Each of a field drone's four legs spans 429.2 mm between the stop in an upper socket and the stop in a skid fitting, leaning outward at 20° from upright. Both fittings have 18.2 mm bores: the upper one holds the leg for 37 mm with a 4 mm bolt running fore and aft 25 mm from its stop, the lower one for 31 mm with a 4 mm bolt running across the aircraft 19 mm from its stop, and a clamp for the battery tray grips an 18 mm diameter in between. A learner's landing puts 255 N upward on the foot, 139 mm outboard of the upper socket's mouth, and the leg should survive double that load; 12,000 a year must resist wet grass and fertiliser.

This is a plain strut, so drawn tube sawn to 429.2 mm is enough. The fittings set the 18 mm outside, which leaves the wall and alloy to me.

With a 1.5 mm wall the section modulus is 296 mm³. The normal hard landing gives 255 × 0.139 = 35 N m at the socket's mouth, or 119 MPa. Double the load gives about 239 MPa. That is close to the yield of 6061-T6, whereas 7075-T6 keeps about twofold reserve.

The two 4.2 mm cross holes stand square to each other, as the bolts do. The upper one runs fore and aft, so it pierces the sides where outward bending causes least stress. The lower one lies near the foot, where the moment is small. A jig sets both from the ends, and anodising protects the tube.

The part in CadQuery (millimetres):

```python
"""Leg. Its top end lies on z = 0."""

import math
import cadquery as cq

ARM_Z = 470  # arm axes above the ground
PAD_Z = -30
LEG_LEAN = 20
LEG_D = 18
LEG_WALL = 1.5
LEG_STOP = 9
LEG_BOLT_AT = 34
CUSHION_D = 32
TEE_STOP = 13
TEE_BOLT_AT = 32


def hole(d, z, plane):
    return cq.Workplane(plane, origin=(0, 0, z)).circle(d / 2).extrude(LEG_D, both=True)


SLANT = math.cos(math.radians(LEG_LEAN))
LEG_SPAN = (ARM_Z + PAD_Z - CUSHION_D / 2) / SLANT  # from the pad to the skid's axis
LEG_LONG = LEG_SPAN - LEG_STOP - TEE_STOP

leg = (
    cq.Workplane("XY")
    .circle(LEG_D / 2)
    .circle(LEG_D / 2 - LEG_WALL)
    .extrude(-LEG_LONG)
    .cut(hole(4.2, LEG_STOP - LEG_BOLT_AT, "XZ"))
    .cut(hole(4.2, TEE_BOLT_AT - TEE_STOP - LEG_LONG, "YZ"))
)

result = leg
```
